- The turning inner burr of a hand-cranked spice mill. Datum: its top face, z = 0, where the shaft's 6.12 mm shoulder bears.
- Shaft: a 4 mm square with 0.5 mm corner rounds goes down through the burr and is headed over beneath, 6.5 mm across and 1.2 mm high. The head must not stand out below.
- A fixed hub, 9 mm across, stops the top face at the finest setting.
- Ring burr round it: lower face at z = -11 at the finest setting, z = -8.8 at the coarsest. Its crests are at radius 10.74 there and 9.5 at 4.5 mm higher, then open to 10.8 at 12 mm. It has 36 fine teeth below 12 coarse ones.
- Wanted at the ring's lower face: 0.1 mm between crests at the finest, about 0.9 mm at the coarsest.
- It must draw in 6 mm peppercorns. Torque 0.6 N m, clockwise from above, daily for years.
- 100,000 a year.

The gap has to grow by 0.8 mm over 2.2 mm of travel, which is the slope of a 20° half-angle. The cone is 12 mm high and 22 mm across its base. At the finest setting it stands 1 mm below the ring, where its radius is 10.64, so 0.1 mm remains.

Thirty saw teeth deepen from 0.1 mm at the base to 0.6 mm at the top. Against 36 in the ring, only six pairs line up at once, which smooths the torque. Five slanted flutes, 2.4 mm deep at the top, take in whole corns and run out among the fine teeth lower down.

It is moulded from 420 stainless powder, sintered standing on its flat base, and hardened to 52 HRC. A recess 15 mm across and 4.5 mm deep thins the heavy middle for sintering and hides the shaft's head. That leaves 7.5 mm of length on the 4.1 mm square hole to carry the torque.

CAD program (CadQuery, mm):

```python
"""Cone burr. Here z = 0 is its base; the top face, the brief's datum, is at z = 12."""

from math import copysign, cos, radians, sin, tan
import cadquery as cq

CONE_R, CONE_H, CONE_ANGLE, CONE_TEETH, CONE_TWIST = 11, 12, 20, 30, -8
CONE_DEPTHS = (0.1, 0.6)
FLUTES, FLUTE_R, FLUTE_DEPTH, FLUTE_TWIST, RECESS_R, RECESS_H = 5, 3.6, 2.4, -16, 7.5, 4.5
SQUARE = 4
SQUARE_ROUND = 0.5
SQUARE_PLAY = 0.1


def polar(r, angle):
    return r * cos(radians(angle)), r * sin(radians(angle))


def saw(crest, depth, teeth, turn=0):
    """Corners of a ring of saw teeth. Steep flanks face clockwise on a cone (depth > 0), the other way in a ring."""
    step = copysign(360 / teeth, depth)
    corners = [p for k in range(teeth) for p in (polar(crest - depth, turn + (k - 0.2) * step), polar(crest, turn + k * step))]
    return corners if depth > 0 else corners[::-1]


top_r = CONE_R - CONE_H * tan(radians(CONE_ANGLE))
flute = (  # deep at the top, running out among the fine teeth
    cq.Workplane("XY", origin=(0, 0, 0.5))
    .moveTo(*polar(CONE_R + 3.2, 0))
    .circle(3)
    .workplane(offset=CONE_H - 0.5)
    .moveTo(*polar(top_r - FLUTE_DEPTH + FLUTE_R, FLUTE_TWIST))
    .circle(FLUTE_R)
    .loft(ruled=True)
)
cone = (
    cq.Workplane("XY")
    .polyline(saw(CONE_R, CONE_DEPTHS[0], CONE_TEETH))
    .close()
    .workplane(offset=CONE_H)
    .polyline(saw(top_r, CONE_DEPTHS[1], CONE_TEETH, CONE_TWIST))
    .close()
    .loft(ruled=True)
)
for k in range(FLUTES):
    cone = cone.cut(flute.rotate((0, 0, 0), (0, 0, 1), k * 360 / FLUTES))

recess = cq.Workplane(obj=cq.Solid.makeCone(RECESS_R, RECESS_R - 1, RECESS_H))
square = (
    cq.Workplane("XY")
    .rect(SQUARE + SQUARE_PLAY, SQUARE + SQUARE_PLAY)
    .extrude(CONE_H)
    .edges("|Z")
    .fillet(SQUARE_ROUND)
)

result = cone.cut(recess).cut(square)
```
